Seen from the ground, a white aircraft's nose is hard to tell from its tail. A dark field on top of the nose hatch is to show the crew its heading.

- It lies on the hatch's crown, between y = 90 and 250 mm from the nose and within 95 mm of the centre plane.
- The surface under it is a rounded section of exponent 2.5. At y = 130 its half width is 103, its widest line at z = 94 and its crown at z = 167. At y = 200 these are 110, 100 and 179; at y = 280, 110, 104 and 185 mm.
- The hatch is foam and can't hold screws.
- Air flows over it at up to 80 km/h; it must not lift at the front.
- It stands in strong sun, from -10 to 40 °C.
- Mass on the nose should stay small.
- 3,000 a year.

A black ASA shell keeps its colour in the sun, and injection moulding gives the double curve directly. The inner face follows the hatch's skin at a distance of 0.15 mm, which is the glue line. Glue over the whole face holds it without loading the foam at points.

The wall is an even 1.2 mm, which keeps the mass down and lets the part cool evenly. In plan it is a crescent about 162 mm wide, and 85 mm long on the centre line, from y = 108 to 193. Its horns sweep back to y = 232, so the shape points ahead. It stays on the upper part of the crown, where the skin is far enough from upright for the mould to open straight up. The field has no hole: no piece passes through it, and a hole would cost a core pin and leave a white spot in the dark field.

The visor alone does not show the heading in level flight. It leans at most about 35° from level, at the tips of its horns. A crew that sees the aircraft higher than that above the horizon sees none of it, and lower down only a narrow edge, unless the aircraft banks towards them. A black film of the same outline, 162 mm wide, is therefore asked of the pod halves' designer for the belly, from y = 108 to 232. It is 0.1 mm vinyl, weighs about 2 g and goes on once the halves are glued, as it crosses their seam. The aircraft lands on it, so it is replaced when it is worn.

CAD program (FreeCAD, mm):

```python
"""Visor."""

import math
import FreeCAD as App
import Part
from FreeCAD import Vector

POD = [(0, 11, 59, 81, 70, 2, 2), (8, 32, 48, 100, 73, 2.2, 2.3), (30, 61, 33, 124, 79, 2.4, 2.5), (70, 86, 16, 148, 86, 2.5, 2.5),
       (130, 103, 3, 167, 94, 2.5, 2.5), (200, 110, 0, 179, 100, 2.5, 2.4), (280, 110, 0, 185, 104, 2.5, 2.3), (360, 108, 1, 187, 106, 2.4, 2.3),
       (440, 104, 8, 190, 108, 2.4, 2.3), (520, 95, 24, 189, 110, 2.4, 2.3), (590, 80, 46, 179, 112, 2.3, 2.3), (650, 59, 67, 163, 112, 2.3, 2.3),
       (700, 38, 84, 146, 113, 2.2, 2.2), (735, 22, 94, 133, 113, 2, 2), (744, 16, 98, 128, 113, 2, 2)]
SILL_Z = 114  # the hatch's lower edge
VISOR_FRONT = [(0, 108), (28, 114), (50, 135), (67, 169), (76, 200), (81, 231)]
VISOR_REAR = [(79, 232), (71, 215), (58, 204), (35, 196), (0, 193)]
VISOR_T = 1.2
SKIN_GAP = 0.15  # under the shells that lie on the foam


def both_sides(half):
    """A symmetric outline from its half at x >= 0."""
    return [*half, *((-x, y) for x, y in reversed(half) if x)]


def even(rows, count):
    """Rows at even steps, on curves that pass through the given ones and never overshoot them."""
    steps = [math.hypot(b[0] - a[0], max(abs(v - u) for u, v in zip(a[1:4], b[1:4]))) for a, b in zip(rows, rows[1:])]
    rates = [[(v - u) / h for u, v in zip(a, b)] for a, b, h in zip(rows, rows[1:], steps)]
    slopes = [rates[0], *([2 * p * q / (p + q) if p * q > 0 else 0 for p, q in zip(a, b)] for a, b in zip(rates, rates[1:])), rates[-1]]
    out = []
    for i in range(count):
        s, k = i * sum(steps) / (count - 1), 0
        while k < len(steps) - 1 and s > steps[k]:
            s, k = s - steps[k], k + 1
        t, h = s / steps[k], steps[k]
        out.append([(1 + 2 * t) * (1 - t) ** 2 * a + t * (1 - t) ** 2 * h * p + t * t * (3 - 2 * t) * b + t * t * (t - 1) * h * q
                    for a, b, p, q in zip(rows[k], rows[k + 1], slopes[k], slopes[k + 1])])
    return out


def spindle(rows, count, grow=0.0, x=0.0, short=(0, 0)):
    """A smooth body along y through rounded sections, grown outward by grow, and so many sections short at its ends."""
    rows, rings = even(rows, count), []
    for k, (y, half, z0, z1, mid, above, below) in list(enumerate(rows))[short[0]:count - short[1]]:
        a, b = rows[max(k - 1, 0)], rows[min(k + 1, count - 1)]
        side, down, up = (grow * min(math.hypot(1, (b[i] - a[i]) / (b[0] - a[0])), 2) for i in (1, 2, 3))
        points = []
        for angle in range(210, 570, 15):
            c, s = math.cos(math.radians(angle)), math.sin(math.radians(angle))
            n, high = (above, z1 + up - mid) if s > 0 else (below, mid - z0 + down)
            r = (abs(c) ** n + abs(s) ** n) ** (-1 / n)
            points.append(Vector(x + (half + side) * r * c, y, mid + high * r * s))
        ring = Part.BSplineCurve()
        ring.interpolate(Points=points, PeriodicFlag=True, Parameters=[float(i) for i in range(25)])
        rings.append(Part.Wire([ring.toShape()]))
    return Part.makeLoft(rings, True, False, False, 8)


def pod_skin(grow=0.0):
    return spindle(POD, 36, grow)


def visor_zone():
    front_points = [Vector(x, y, SILL_Z + 20) for x, y in both_sides(VISOR_FRONT[::-1])]
    rear_points = [Vector(x, y, SILL_Z + 20) for x, y in both_sides(VISOR_REAR)]
    front = Part.BSplineCurve()
    front.interpolate(front_points)
    rear = Part.BSplineCurve()
    rear.interpolate(rear_points)
    outline = Part.Wire([
        front.toShape(),
        Part.LineSegment(front_points[-1], rear_points[-1]).toShape(),
        rear.toShape(),
        Part.LineSegment(rear_points[0], front_points[0]).toShape(),
    ])
    return Part.Face(outline).extrude(Vector(0, 0, 100))


visor = pod_skin(SKIN_GAP + VISOR_T)
visor = visor.common(visor_zone())
visor = visor.cut(pod_skin(SKIN_GAP))

result = visor
Part.show(result)
```
